On top of a robot's torso is an opening through which a fitter drives screws deep inside. In service it has to be closed against dust and oil mist, and it may be opened again for repairs.

Datum: the middle of the opening, x across the robot.

- The opening is 68 x 30 mm.
- Round it lies a flat seat in a shallow cast recess, 100 x 61 mm with rounded ends. The recess is left as cast.
- Six M4 threads at (±41, 0) and (±16, ±21).
- Milled seats for lifting eyes, 31 mm across, are centred at x ±66 and must stay free.
- No load beyond a hand leaning on it. It is seen from above.
- 300 a year.

A flat plate does this job, so it is laser cut from 3 mm sheet and painted. Aluminium will not rust if the paint chips when the screws are taken out.

The lifting-eye seats begin at x = 66 − 15.5 = 50.5 mm, which limits the length. At 96 mm the plate ends at 48 mm and stays clear of them. It is 56 mm wide, which leaves at least 1.6 mm to the recess's rim for the scatter of a raw casting. Corners of 27 mm radius follow the rounded ends.

That outline overlaps the opening by 14 mm at the ends and 13 mm at the sides. The six 4.5 mm holes lie 7 mm from the edge, about the middle of that land, so the screws press it onto its sealant all round.

The model, in CadQuery:

```python
"""Top cover."""

import cadquery as cq

CLEARANCE = {2.5: 2.9, 3: 3.4, 4: 4.5, 5: 5.5, 6: 6.6, 8: 9, 16: 18}


def both_sides(*spots):
    """Spots and their mirror images across X."""
    return [(x, side * y) for x, y in spots for side in ((1, -1) if y else (1,))]


PANEL_T = 3.04
TOP_COVER = dict(outline=(96, 56, 27),
                 screws=both_sides((-41, 0), (-16, 21), (16, 21), (41, 0)), screw=4)

width, height, radius = TOP_COVER["outline"]

result = (
    cq.Workplane("XY")
    .box(width, height, PANEL_T, centered=(True, True, False))
    .edges("|Z")
    .fillet(radius)
    .faces(">Z")
    .workplane(origin=(0, 0, PANEL_T))
    .pushPoints(TOP_COVER["screws"])
    .hole(CLEARANCE[TOP_COVER["screw"]])
)
```
